- Holds the servo that tilts a camera mast, in the gap between the mast's two tubes.
- Datum: the pitch axis at mid-mast; x sideways, z up the mast.
- Servo: body 23 × 12 mm, its centre at z = 5.75, output on the axis and pointing to -x. The lugs' inner faces lie at x = -4.2 and the body's end at x = 13.8, where the lead needs about 2 mm. M2 lug screws at z = -8.75 and 20.25.
- Two pairs of plates, 10 mm apart and 14 mm tall, grip the piece at z = ±34, with an M3 bolt through each pair at x = 12.
- The mast tubes' inner faces, at x = ±26.5, must slide past freely.
- Load: 0.3 N m stall torque, and springs that pull 30 N forward, 11 mm outside the lug faces.
- Two a year.

Between plates 10 mm apart, a 10 mm polycarbonate sheet fits as it comes, so the whole mount is one flat C milled round its outline. It is 82 mm tall to fill both pairs of plates, and ends at x = 22, which leaves 4.5 mm to the sliding tube.

The servo slips in from the open side. The pocket is 23.4 mm long, 0.2 mm clear at each end, and 20.5 mm deep, which leaves 2.5 mm behind the body for the lead. A back 5.7 mm thick joins the two ends.

The lugs are screwed into the sheet's edge. Stall torque puts only 0.3 / 0.029 = 10 N on each screw. The springs ask more: 30 N × 11 mm, over the 5 mm from the screws to the block's edge, pulls 33 N on each. Tapped holes 8 mm deep hold that easily in plastic. They are drilled in a jig after milling, since they enter from the side.

CAD program (build123d, mm):

```python
"""Pitch servo mount."""

from build123d import *

THIN = 2
BLOCK = 10
M3_HOLE = 3.2
BOX_H = 30
BOX_TAP = 8
BLOCK_BOLTS = 20
CORNER_INSET = 6
CLAMP_Z = 34
CLAMP_H = 14
SERVO_L = 23
SERVO_OFFSET = 5.75
SERVO_BELOW = 19.8
SERVO_LUG_T = 1.8
SERVO_HOLES = 29
HORN_TOP = 8.25
SPRING_PLANE = HORN_TOP + THIN / 2
ANCHOR_X = -BLOCK_BOLTS / 2 - CORNER_INSET
SERVO_BOLT_X = 12
PITCH_MOUNT_BACK = 22
SMALL_ANGLE = (10, 10, 1.5)
SIDES = (-1, 1)
SERVO_SCREWS = [SERVO_OFFSET + way * SERVO_HOLES / 2 for way in SIDES]
PITCH_SERVO_X = ANCHOR_X + SMALL_ANGLE[2] / 2 + SPRING_PLANE


def both(*distances):
    return [way * distance for distance in distances for way in SIDES]


def holes(points, d=M3_HOLE):
    """Through holes in the part that is being built."""
    with Locations([(x, y, 0) for x, y in points]):
        Cylinder(d / 2, 4 * BOX_H, mode=Mode.SUBTRACT)


def rounded_polygon(corners):
    """corners: (x, y, radius)."""
    with BuildSketch(mode=Mode.PRIVATE) as outline:
        area = sum(a[0] * b[1] - a[1] * b[0] for a, b in zip(corners, corners[1:] + corners[:1]))
        Polygon(*[c[:2] for c in (corners if area > 0 else corners[::-1])], align=None)
        for x, y, radius in corners:
            fillet(outline.vertices().sort_by_distance((x, y, 0))[0], radius)
    return outline.sketch


# x and y are the mast's x and z; the servo's lugs are screwed to the open side
face, top = PITCH_SERVO_X + SERVO_LUG_T, CLAMP_Z + CLAMP_H / 2
floor = PITCH_SERVO_X + SERVO_BELOW + 2.5
low, high = (SERVO_OFFSET + way * (SERVO_L + 0.4) / 2 for way in SIDES)
corners = [(face, -top, 2), (PITCH_MOUNT_BACK, -top, 2), (PITCH_MOUNT_BACK, top, 2), (face, top, 2), (face, high, 0.3), (floor, high, 2.5), (floor, low, 2.5), (face, low, 0.3)]
with BuildPart() as part:
    extrude(rounded_polygon(corners), BLOCK)
    holes([(SERVO_BOLT_X, z) for z in both(CLAMP_Z)])
    with Locations([Location((face, z, BLOCK / 2), (0, -90, 0)) for z in SERVO_SCREWS]):
        Hole(1, BOX_TAP)  # M2

result = part.part
```
